- Job: soak up alternator noise on the flat steel face of an air duct, inside a generator set's enclosure.
- The face is upright, 464 mm wide and 185 mm high between two bends of 1.5 to 3 mm radius. Heights count from the lower bend. At the upper one the sheet turns out toward the alternator.
- About 30 mm of depth is free in front of the face, because of a cable fitting and another sound lining above.
- Air at up to about 60 °C flows past; some damp.
- It is fitted by hand before the duct goes in, and must stay on for the life of the set.
- 400 a year.

A plain rectangle of 25 mm acoustic foam, glued to the steel, uses most of the free depth and still leaves a few millimetres to the neighbours. Thicker foam would absorb lower notes, but would touch them.

It measures 450 x 169 mm. That stays 7 mm inside the face at each side, and runs from 14 to 183 mm in height, so it lies wholly on the flat part. Foam glued over a bend starts to peel there. The margins at the sides and the bottom also let the fitter place it by eye, without trimming.

With straight edges and no holes it is cut from sheet with hardly any waste, and it needs no tool of its own.

The model, in build123d:

```python
"""Lower end duct lining. x = 0 is the glued side; z = 0 lies 35 above the steel face's lower bend."""

from build123d import *

FOAM = 25
END_DUCT = (470, [(0, -95), (165, -35), (165, 150), (228, 186), (228, 413)])
ADD, CUT = Mode.ADD, Mode.SUBTRACT
X, Y, Z = Vector(1, 0, 0), Vector(0, 1, 0), Vector(0, 0, 1)
ALONG = {"x": X, "y": Y, "z": Z}
ACROSS = {"x": Plane.YZ, "y": Plane.XZ, "z": Plane.XY}


def outline(*corners):
    """A polygon; a corner's third number rounds it."""
    with BuildSketch(mode=Mode.PRIVATE) as s:
        Polygon(*[c[:2] for c in corners], align=None)
        for u, v, r in (c for c in corners if len(c) == 3 and c[2]):
            fillet(s.vertices().sort_by_distance((u, v, 0))[0], r)
    return s.sketch


def rect(u0, u1, v0, v1, r=0):
    return outline((u0, v0, r), (u1, v0, r), (u1, v1, r), (u0, v1, r))


def slab(axis, sketch, start, end, mode=ADD):
    """Extrudes the sketch along an axis, from start to end."""
    return extrude(Pos(ALONG[axis] * min(start, end)) * (ACROSS[axis] * sketch), abs(end - start), dir=ALONG[axis], mode=mode)


def cut(axis, sketch, start, end):
    slab(axis, sketch, start, end, CUT)


def lining(shape, *openings, axis="x"):
    with BuildPart() as p:
        slab(axis, shape, 0, FOAM)
        for opening in openings:
            cut(axis, opening, 0, FOAM)
    return p.part


width = END_DUCT[0]
low = END_DUCT[1][1][1]
high = END_DUCT[1][2][1] + 12

result = lining(rect(10 - width / 2, width / 2 - 10, low + 14, high - 14))
```
